- Flag that trips the position sensors on the two feed axes of a wafer grinder, one flag on each carriage; 100 a year.
- Datum: the carriage's mounting face, which looks toward the rails. The flag sits on the carriage's flat side, square to that face. Two tapped M4 holes there lie 11 mm behind the mounting face and 16 mm apart along the travel.
- Forked light sensors stand on the fixed frame. Their slot is 5 mm wide, from 1.5 mm inside the plane of the carriage's side to 3.5 mm outside it. Its mouth is 23 mm in front of the mounting face, its floor 37 mm.
- At each end of the stroke, a light beam lies 16 mm beyond the middle of the two holes. It must switch after about 1 mm of overtravel; a buffer stops the carriage at 2 mm.
- Up to 200 mm/s, without contact, in damp and oily air.

The flag has to reach a slot that lies in line with the carriage's side, so a flat plate does it without a bend. I cut it from 2 mm 304 sheet by laser and tumble off the burr; 304 then needs no coating.

- **Thickness:** 2 mm runs in the middle of the 5 mm slot, with 1.5 mm free on each side.
- **Reach:** the plate is 53 mm long and stands 34 mm past the mounting face. That puts 11 mm of it in the slot and leaves 3 mm to the floor.
- **Width along the travel:** 30 mm puts each edge 15 mm from the middle, so the beam breaks after 16 − 15 = 1 mm of overtravel.
- **Holes:** two of 4.5 mm, so the flag can't swing on one screw. Their play of 0.25 mm each way still lets it tilt by 0.25 / 8, or 1.8°, and at the tip, 45 mm from the holes, that moves an edge by 1.4 mm: the carriage could meet the buffer before the sensor trips. So the flag must be set square to the mounting face, with a small square, before its screws are tightened. Then the play shifts an edge by 0.25 mm, and half a degree of error adds 0.4 mm; the sensor trips after 1.65 mm at the latest, before the buffer.

CAD program (FreeCAD, mm):

```python
"""Dog: the flag for the position sensors.

The origin lies on the axis of the carriage's feed screw, level with the middle of the two holes; z runs along the travel.
The carriage's mounting face is at y = -50 and looks to +y; its flat side is at x = 158.
"""

import FreeCAD as App
import Part
from FreeCAD import Vector

X = Vector(1, 0, 0)

CLEARANCE = {3: 3.4, 4: 4.5, 5: 5.5, 6: 6.6, 8: 9, 10: 11, 16: 17.5}
BLOCK_H = 45
SEAT = -5
CARRIAGE_X = 158
CARRIAGE = SEAT - BLOCK_H
DOG_L = 30
DOG_SCREWS = [Vector(CARRIAGE_X, CARRIAGE - 11, z) for z in (-8, 8)]
d = 4
grip = 2

y0, y1 = CARRIAGE - 19, SEAT - 11
dog = Part.makeBox(grip, y1 - y0, DOG_L, Vector(CARRIAGE_X, y0, -DOG_L / 2))
corners = [e for e in dog.Edges if e.BoundBox.XLength > grip / 2]
dog = dog.makeFillet(2, corners)

# Clearance holes
dog = dog.cut([Part.makeCylinder(CLEARANCE[d] / 2, grip, p, X) for p in DOG_SCREWS])

result = dog
Part.show(result)
```
